This is the inboard wall of a small lift gearbox. It stands on two cross members of a robot's base and faces a second wall 36.5 mm outboard. The lift's crank, pinion and rocker turn between them.

Positions are rearward from the crank's axis, and up from the cross members' top:
- Crank shaft: 0, 33.35 mm. Pinion shaft: 50.8, 33.35 mm. Both run in bearing flats keyed into 4.6 mm square holes, 12.7 mm either side of the shaft.
- Rocker pivot, a No. 8 screw: 21, 82.35 mm. If the lift stalls against the stop on this pivot, it takes up to 240 N, nearly level, shared by both walls.
- Spacers to the other wall: 76.2 mm, at heights 20.65 and 33.35 mm.
- Screws into the cross members: −152.4 and +63.5 mm, 6.35 mm outboard of this wall's face.
- Leads pass through a grommet for a 14 mm hole: −50.8, 11.9 mm.
- Tooth force at stall is 280 N (263 N along the pitch circle), shared by both walls.

One a year.

The wall must hold two shafts at the right distance and reach up to a third pivot, yet stand on a narrow foot. I fold it as an angle from 1.6 mm aluminium 5052. The laser cuts every hole in one setting, so the 50.8 mm gear centres don't depend on drilling.

The angle is 241.3 mm long, to reach both cross members. Its foot is one hole row wide, 12.7 mm, and turns outboard into the gap between the walls. At the gears the upright is 39.7 mm high, three rows of the 12.7 mm grid, which gives the bearings' nubs their square holes. The front part is one row lower.

Only the rocker's pivot needs more height, so a single lug rises to it instead of a taller wall. The lug narrows from 50.8 mm at its root to 14 mm at the top. Its wide root takes the level push of the stop in the plane of the sheet. The pivot hole is round, 4.4 mm. The 14 mm window for the leads is low, with the grid holes near it left out.

CAD program (CadQuery, mm):

```python
"""Lift tower right.

x runs forward from the angle's middle, which lies 38.1 mm ahead of the crank's axis;
y runs outboard from the wall's outboard face, z up from the cross members' top.
"""

import math
import cadquery as cq

P = 12.7  # hole grid
HOLE = 4.6  # square frame hole
T = 1.6  # sheet
BEND = 1.6  # inside radius
CORNER = 2.0
HALF = P + T  # half a channel's width, and its depth
CLEAR = 4.4  # clearance and pivot hole for No. 8
WHEEL_D = 69.85
AXLE_Z = WHEEL_D / 2
RAIL_BOTTOM = AXLE_Z - HALF
LIFT_HOLES, LIFT_Y, LIFT_STEP_Y = 19, 33 * P, 30.5 * P  # the wall is a row lower ahead of the step
CRANK_Y, CRANK_Z = 36 * P, RAIL_BOTTOM + T + 2.5 * P
ROCKER_BACK, ROCKER_RISE, LUG = 21.0, 49.0, 7.0  # the rocker's pivot from the crank's, and the metal round it
ROCKER_Y, ROCKER_Z = CRANK_Y + ROCKER_BACK, CRANK_Z + ROCKER_RISE
WINDOW_Y, WINDOW_Z, WINDOW_D = 32 * P, 32.5, 14.0  # the leads pass under the crank


def row(count, middle=0.0):
    return [middle + (k - (count - 1) / 2) * P for k in range(count)]


def grid(xs, ys):
    return [(x, y) for x in xs for y in ys]


def lift_upright():
    """The upright, alike in both walls (x runs forward): three rows high at the gears, with a lug for the rocker."""
    x, z, end, step, top = LIFT_Y - ROCKER_Y, ROCKER_Z - RAIL_BOTTOM, LIFT_HOLES * P / 2, LIFT_Y - LIFT_STEP_Y, T + 3 * P
    outline = [(-end, T + BEND), (end, T + BEND), (end, top - P), (step + P / 2, top - P), (step, top), (x + 2 * P, top), (x + LUG, z + LUG), (x - LUG, z + LUG), (x - 2 * P, top), (-end, top)]
    window = (LIFT_Y - WINDOW_Y, WINDOW_Z - RAIL_BOTTOM)

    columns = row(LIFT_HOLES)
    holes = grid(columns, [T + P / 2, T + 1.5 * P])
    holes += grid([c for c in columns if c < step], [T + 2.5 * P])
    holes += grid([x], [z - P, z - 2 * P])
    holes = [p for p in holes if math.dist(p, window) > 13]

    return (
        cq.Workplane("XZ")
        .polyline(outline)
        .close()
        .extrude(T)
        .edges("|Y and (not <Z)")
        .fillet(CORNER)
        .cut(cq.Workplane("XZ").pushPoints(holes).rect(HOLE, HOLE).extrude(T))
        .cut(cq.Workplane("XZ").center(x, z).circle(CLEAR / 2).extrude(T))
        .cut(cq.Workplane("XZ").center(*window).circle(WINDOW_D / 2).extrude(T))
    )


def make_lift_tower_right():
    length = LIFT_HOLES * P

    # base, one row wide
    base = (
        cq.Workplane("XY", origin=(0, BEND, 0))
        .rect(length, 2 * (P - BEND))
        .extrude(T)
        .intersect(cq.Workplane("XY", origin=(0, BEND, 0)).box(length, P - BEND, T, centered=(True, False, False)))
        .edges("|Z and >Y")
        .fillet(CORNER)
        .cut(cq.Workplane("XY").pushPoints(grid(row(LIFT_HOLES), [P / 2])).rect(HOLE, HOLE).extrude(T))
    )

    # bend between the base and the upright
    inner, outer = BEND * math.sqrt(0.5), (BEND + T) * math.sqrt(0.5)
    bend = (
        cq.Workplane("YZ")
        .moveTo(0, T + BEND)
        .threePointArc((BEND - inner, T + BEND - inner), (BEND, T))
        .lineTo(BEND, 0)
        .threePointArc((BEND - outer, T + BEND - outer), (-T, T + BEND))
        .close()
        .extrude(length / 2, both=True)
    )

    return bend.union(base).union(lift_upright())


result = make_lift_tower_right()
```
